This is the cylinder liner of a 4 cc two-stroke (stroke 16, rod 29). Heights are above the shaft, angles anticlockwise from the exhaust, seen from above.
- Case: 21 mm bore; 24 mm recess from 45 to the deck at 46.5. The head must clamp the liner, not the deck.
- Dowel: 1 mm, at 0 degrees, 12 mm from the axis, top at 46.4.
- Transfer channels at 90, 180 and 270 degrees, up to height 33. Exhaust passage about 31 up.
- Piston: A380, 17.98 mm, ringless; crown from 28.5 to 44.5, sealing edge 1.5 lower. Its pin's ends rub at 130 and 310 degrees.

Exhaust open about 150 degrees, transfers about 128. Pressure 40 bar; piston 200 C, liner 180 C.

A ringless aluminium piston needs a liner that grows nearly as much as it does. Brass lags A380 by 0.012 mm when hot; steel would lag by about 0.037 and seize it. The bore narrows upward by 1 in 400, to leave 0.018 mm of cold play at the top and about 0.08 at the foot, where sealing matters less.

The 1.5 mm wall sees 4 x 9 / 1.5 = 24 MPa. The flange is 2 mm thick and stands 0.5 mm above the deck, so it takes the whole clamp load. A 1.3 mm notch fits the dowel.

The exhaust's top edge at 33.5 and the side transfers' at 32.1 give the timing. The side ports aim 30 degrees away from the exhaust, the boost port 55 degrees up. Each of the pin's ends runs on a wall between two ports.

The liner is turned from hollow bar. Its ports are milled with 1.6 mm corners, then the bore is honed to its taper 0.02 mm oversize, nickel plated 0.015 mm thick and honed again to size. The plating closes it by 0.03, more than the cold play at the top; the last honing opens it by 0.01 and leaves 0.01 mm of nickel on the wall.

The part in OpenSCAD (millimetres):

```openscad
// Liner.

$fn = 96;

BORE = 18;
THROW = 8;
ROD_L = 29;
PLAY = 0.03;
PIN_Z = THROW + ROD_L;
CROWN = 7.5;
TOP_LAND = 1.5;
DOWEL_D = 1;
DOWEL_R = 12;
LINER_D = 21;
FLANGE_D = 24;
LINER_Z = 16;
FLANGE_Z = 45;
LINER_TOP = 47;
TAPER = 1 / 400;
GAUGE_Z = PIN_Z + CROWN - TOP_LAND - 1;  // the bore narrows upward, and has its nominal size at this height
TAPERED_BORE = [for (z = [LINER_TOP, LINER_Z + 0.8]) [BORE + TAPER * (GAUGE_Z - z), z]];
// [diameter, z]
LINER = concat(
    [
        [BORE + 0.8, LINER_Z],
        [LINER_D - 0.6, LINER_Z],
        [LINER_D - PLAY, LINER_Z + 0.6],
        [LINER_D - PLAY, FLANGE_Z],
        [FLANGE_D - 0.1, FLANGE_Z],
        [FLANGE_D - 0.1, LINER_TOP]
    ],
    TAPERED_BORE
);
// [turn, side, rake, width, height, z]
PORTS = [
    [0, 0, 0, 10, 4.5, 31.25],    // exhaust
    [60, 4, 0, 7, 3.6, 30.3],     // front transfer
    [-60, -4, 0, 7, 3.6, 30.3],   // rear transfer
    [180, 0, 55, 7, 3.4, 28.8]    // boost
];
PORT_R = 1.6;
NOTCH_W = DOWEL_D + 0.3;
NOTCH_R = DOWEL_R - DOWEL_D / 2 - 0.2;

module port(turn, side, rake, width, height, z) {
    rotate([0, 0, turn])
        translate([BORE / 2, side, z])
            rotate([0, rake, 0])
                rotate([90, 0, 90])
                    linear_extrude(height = 12, center = true)
                        offset(r = PORT_R)
                            square([width - 2 * PORT_R, height - 2 * PORT_R], center = true);
}

module notch() {
    translate([NOTCH_R + 1, 0, LINER_TOP])
        cube([2, NOTCH_W, 6], center = true);
}

module liner() {
    difference() {
        rotate_extrude()
            polygon([for (p = LINER) [p[0] / 2, p[1]]]);

        for (p = PORTS)
            port(p[0], p[1], p[2], p[3], p[4], p[5]);

        notch();
    }
}

liner();
```
